How do we hold a keyboard over the robot's handlebar without drilling the grips? Two small supports, one on each handle, should do it. Each handle is a 25 mm aluminium tube, and 59 mm of it is bare between the handlebar's middle and the rubber grip. The keyboard weighs 440 g. Its underside lies level, 29 mm above the tube's axis, and its rear edge runs just above the tube, with the rest of it forward. There its own 4 mm foot stands on the handlebar's top. It is held down by hook-and-loop tape, so it needs a flat place to stick to.

A hand resting on the keyboard puts about 25 N on each support, up to 20 mm ahead of the tube's axis. People shift the keyboard to suit themselves, so it must be possible to loosen and turn the support with one screwdriver. We need 80 a year, for indoor use.

A split collar grips a plain tube anywhere and leaves no mark. I print it in PA12, 22 mm wide, with a 4 mm wall round the 25 mm bore.

The collar runs out rearward into a nose, slit by 1.5 mm. One 4.2 x 16 thread-forming screw closes it from below, 22 mm behind the tube's axis. It passes 5 mm of clearance hole up to the slit and bites in the half above. Its head sits in a 9 mm recess, away from the hands.

Forward and up stands the shelf, 23 mm long, with its flat top 29 mm above the axis, just where the keyboard's underside lies. The web under it runs straight into the collar, so the shelf is a solid wedge and not a thin tongue.

That height leaves no room for the tape. Common hook-and-loop is about 3 mm thick when closed, so on the shelf as drawn the keyboard's rear stands 3 mm too high, and it slopes down toward its foot. The shelf's top must come down by 3 mm, to 26 mm above the axis, before the part is printed.

A hand's 25 N at 20 mm tries to turn the collar with 0.5 N m, or 0.5 / 0.0125 = 40 N of friction at the tube. The screw should give that easily; I'll check it on the first pair.

The part in OpenSCAD (millimetres):

```openscad
// Keyboard clamp.

$fn = 96;

CLEAR_4 = 4.5;
PILOT_4_2 = 3.3;  // for thread-forming screws in printed pieces
BAR_T = 3;
CORE_H = 44;
GRIP_TUBE = 25;
ORANGE_W = 22;
KEYBOARD_FEET = 4;
ORANGE_SCREW = [-22, -6, 0];
eps = 0.01;

function xy(p) = [p[0], p[1]];

// Points of an arc of radius r in the corner p between a and b.
function rounded(a, p, b, r) =
    let (
        u = (a - p) / norm(a - p),
        v = (b - p) / norm(b - p),
        half = acos(u * v) / 2,
        c = p + (u + v) / norm(u + v) * r / sin(half),
        start = p + u * r / tan(half) - c,
        a0 = atan2(start[1], start[0]),
        sweep = -sign(cross(u, v)) * (180 - 2 * half),
        n = ceil($fn * abs(sweep) / 360)
    )
    [for (i = [0:n]) c + r * [cos(a0 + sweep * i / n), sin(a0 + sweep * i / n)]];

// Where the tangent from p touches a disc at the origin.
function tangent(radius, p, turn) =
    let (a = atan2(p[1], p[0]) + turn * acos(radius / norm(xy(p))))
    radius * [cos(a), sin(a)];

// A polygon; a third number rounds that corner.
module outline(points) {
    n = len(points);
    polygon([
        for (i = [0:n - 1])
            let (p = points[i])
            each len(p) > 2
                ? rounded(xy(points[(i + n - 1) % n]), xy(p), xy(points[(i + 1) % n]), p[2])
                : [p]
    ]);
}

// A disc, and the polygon that leaves it on two tangents; the points run clockwise.
module lever(radius, points) {
    outline([
        [0, 0],
        tangent(radius, points[0], 1),
        each points,
        tangent(radius, points[len(points) - 1], -1)
    ]);
    circle(radius);
}

// A hole along +y from the place.
module drill(place, d, depth) {
    translate(place)
        rotate([-90, 0, 0])
            translate([0, 0, -eps])
                cylinder(d = d, h = depth + eps);
}

// A drop-shaped collar on the grip tube, slit through its nose, with a shelf for the keyboard; y is up.
module keyboard_clamp() {
    shelf = CORE_H / 2 + BAR_T + KEYBOARD_FEET;
    difference() {
        linear_extrude(ORANGE_W, center = true)
            difference() {
                lever(GRIP_TUBE / 2 + 4, [
                    [-35, -10, 6],
                    [-35, 9, 9],
                    [-13, 18, 12],
                    [-3, shelf, 3],
                    [20, shelf, 2],
                    [20, shelf - 5, 2]
                ]);
                circle(d = GRIP_TUBE);
                translate([-40, -1.5 / 2])
                    square([40, 1.5]);
            }
        drill(ORANGE_SCREW - [0, 12, 0], 9, 12);
        drill(ORANGE_SCREW, CLEAR_4, 6);
        drill(ORANGE_SCREW, PILOT_4_2, 17.5);
    }
}

keyboard_clamp();
```
